In the tailstock of a small router, the quill pushes a pointed centre into the end of the work. Datum: the middle of the body that guides it; z toward the work, quill drawn back.

- Guide bore: 22 mm H7, from z −30 to 30. Travel: 15 mm.
- Feed screw: M8 left-hand, turning in place on the axis, with usable thread from z −23 to 4. It must still hold safely at full travel.
- Centre: shank 10.02 mm diameter, 14 mm long, pressed in at the front and replaceable.
- A 4 mm key screw at z 0 points in from the left. It must stop the quill turning and limit its travel at both ends.
- A clamp screw bears on the right side at z 12.
- Load: 150 N across the centre's tip, 34 mm ahead of the quill.
- Quantity 800 a year; chips about.

A quill that slides, is clamped and carries a thread wants plain medium-carbon steel. C45 turned to 21.96 mm slides in the bore with 0.04 mm of play.

It is 52 mm long, from z −20 to 32. Drawn back, its nose stands 2 mm out of the body. Fully out, 35 mm is still guided, and the feed screw still holds 9 mm of thread, seven turns.

The M8 thread runs 28 mm in from the tail. The socket for the centre is 10 mm in diameter and 16 mm deep, cut in the same chucking as the outside so that both run true. The 6.8 mm hole between them goes right through, so a worn centre can be driven out from behind.

The keyway is 4.2 mm wide and 2 mm deep, with 15 mm between its end radii' centres, so its ends are the stops.

The model, in CadQuery:

```python
"""Quill."""

import cadquery as cq

TAP_DRILL = {3: 2.5, 4: 3.3, 5: 4.2, 6: 5, 8: 6.8}
LEAD_IN = 0.5  # chamfer at the mouth of each seat
QUILL_D = 21.96
QUILL_L = 52
QUILL_NOSE = 32
QUILL_TRAVEL = 15
KEYWAY_W = 4.2
KEYWAY_D = 2
QUILL_THREAD = 28
CENTRE_SHANK = 10
CENTRE_SHANK_L = 14
FEED_D = 8

QUILL_TAIL = QUILL_NOSE - QUILL_L
QUILL_SOCKET = CENTRE_SHANK_L + 2

quill = (
    cq.Workplane("XY", origin=(0, 0, QUILL_TAIL))
    .circle(QUILL_D / 2)
    .extrude(QUILL_L)
    .faces("|Z")
    .edges()
    .chamfer(0.5)
    .faces(">Z")
    .workplane()
    .cboreHole(TAP_DRILL[FEED_D], CENTRE_SHANK, QUILL_SOCKET)
    .faces(">Z")
    .edges(cq.selectors.RadiusNthSelector(0))
    .chamfer(LEAD_IN)
    .faces("<Z")
    .workplane()
    .hole(FEED_D, QUILL_THREAD)
)

keyway = (
    cq.Workplane("YZ", origin=(KEYWAY_D - QUILL_D / 2, 0, 0))
    .center(0, -QUILL_TRAVEL / 2)
    .slot2D(QUILL_TRAVEL + KEYWAY_W, KEYWAY_W, 90)  # its ends stop the quill
    .extrude(-2 * KEYWAY_D)
)

result = quill.cut(keyway)
```
